At the tail of a drone, the bare 31 mm end of a receiver's aerial lead must be held upright inside the plastic cover. Its partner at the nose lies level across the craft, and the two must be at right angles. Measure from the top edge of the body plate's rear end: x rearward, z up, y sideways.

- The plate is 2 mm thick, with a 2.7 mm hole at x = -6, y = 0.
- Screws, boards and leads lie on the plate, so the bare end stays at least 25 mm from its edge.
- The cover's rear wall is 40 mm away at z = 2 and leans forward by 30°. Its roof is about 40 mm up.
- The 1.4 mm lead arrives from under the plate, and must not chafe on its cut edge. Its smallest bend radius is 5 mm.
- The material near the aerial must let 2.4 GHz through.
- Rotor vibration reaches 177 Hz.
- Yearly need: 1,000.

The cover's wall leans, so an upright aerial would waste the room behind it. I lean the mast by the same 30°. It starts 31.5 mm out and 7.5 mm up, and its axis passes 31 mm from the plate's edge at the nearest point. It stays in the fore-and-aft plane, at right angles to the level aerial in the nose.

The mast is a sleeve over the whole 31 mm, 4.4 mm outside with a 2 mm bore, so vibration cannot whip the bare wire. A strut 4 mm thick rises from the plate to the mast's middle, which leaves equal short ends free. It is deepest at the root. Its resonance against the rotors has to be tested.

One screw holds the 10 x 8 mm foot, and a 20 mm lip against the plate's end stops it turning. An eye hangs below the lip to guide the lead past the edge. The 1.4 mm lead has 0.6 mm of play in the 2 mm bores of eye and mast, so the part alone does not keep it from sliding down and out. At assembly, a drop of neutral silicone in the eye and another in the mast's lower mouth fix it. They hold less than a gram of lead, and cure for a day before the drone flies. Silicone that cures with acid would attack the lead's copper.

Unfilled PA12, printed from powder, passes radio and makes the slanted bore without a mould.

The model, in CadQuery:

```python
"""Tail aerial holder. A strut that rises to the middle of a raked mast.

At assembly, a drop of neutral silicone fixes the lead in the eye, and another in the mast's lower mouth.
"""

import math

import cadquery as cq

PLATE_T = 2
PLATE_CORNER = 3
AERIAL_TIP = 31
TAIL_AERIAL, TAIL_RAKE = (31.5, 7.5), 30  # out and up to the tip's lower end; it leans with the canopy's tail
HOLDER_FOOT, HOLDER_LIP, HOLDER_SCREW, HOLDER_HOLE = (10, 8, 3), (3, 20), 6, 3.2
HOLDER_ARM, HOLDER_EYE, GUIDE_D, GUIDE_BORE = 4, (6, 4), 4.4, 2  # the eye lies beside the foot, over the plate at the nose and under it at the tail


def holder_foot(side):
    """Lies on the upper plate; a lip against the plate's end keeps it from turning, and carries an eye for the lead.

    The origin is on the plate's top edge, and +x points away from the plate; side is 1 at the nose and -1 at the tail.
    """
    eye_y, eye_z = -side * HOLDER_EYE[0], side * HOLDER_EYE[1]
    foot = (
        cq.Workplane("XY")
        .box(*HOLDER_FOOT, centered=(False, True, False))
        .translate((-HOLDER_FOOT[0], 0, 0))
        .edges("|Z and <X")
        .fillet(PLATE_CORNER)
        .faces(">Z")
        .workplane(origin=(-HOLDER_SCREW, 0, 0))
        .hole(HOLDER_HOLE)
    )
    lip = (
        cq.Workplane("YZ")
        .center(0, (HOLDER_FOOT[2] - PLATE_T) / 2)
        .rect(HOLDER_LIP[1], HOLDER_FOOT[2] + PLATE_T)
        .extrude(HOLDER_LIP[0])
    )
    neck = cq.Workplane("YZ").center(eye_y, eye_z / 2).rect(GUIDE_D, HOLDER_EYE[1]).extrude(HOLDER_LIP[0])
    eye = cq.Workplane("YZ").center(eye_y, eye_z).circle(GUIDE_D / 2).extrude(HOLDER_LIP[0])
    bore = cq.Workplane("YZ").center(eye_y, eye_z).circle(GUIDE_BORE / 2).extrude(HOLDER_LIP[0])
    return foot.union(lip).union(neck.union(eye)).cut(bore)


rake = math.radians(TAIL_RAKE)
TAIL_TIP = cq.Plane(
    origin=(TAIL_AERIAL[0], 0, TAIL_AERIAL[1]),
    xDir=(math.cos(rake), 0, math.sin(rake)),
    normal=(-math.sin(rake), 0, math.cos(rake)),
)  # the tip's lower end

low, high = (TAIL_TIP.toWorldCoords((0, 0, (AERIAL_TIP + side * HOLDER_ARM) / 2)) for side in (-1, 1))
strut = (
    cq.Workplane("XZ")
    .polyline([(0, 0), (HOLDER_LIP[0], -PLATE_T), (low.x, low.z), (high.x, high.z), (0, HOLDER_ARM)])
    .close()
    .extrude(HOLDER_ARM / 2, both=True)
)

# The tube that keeps an aerial's tip straight
sleeve = cq.Workplane(TAIL_TIP).circle(GUIDE_D / 2).extrude(AERIAL_TIP)
sleeve_bore = cq.Workplane(TAIL_TIP).circle(GUIDE_BORE / 2).extrude(AERIAL_TIP)

result = holder_foot(-1).union(strut).union(sleeve).cut(sleeve_bore)
```
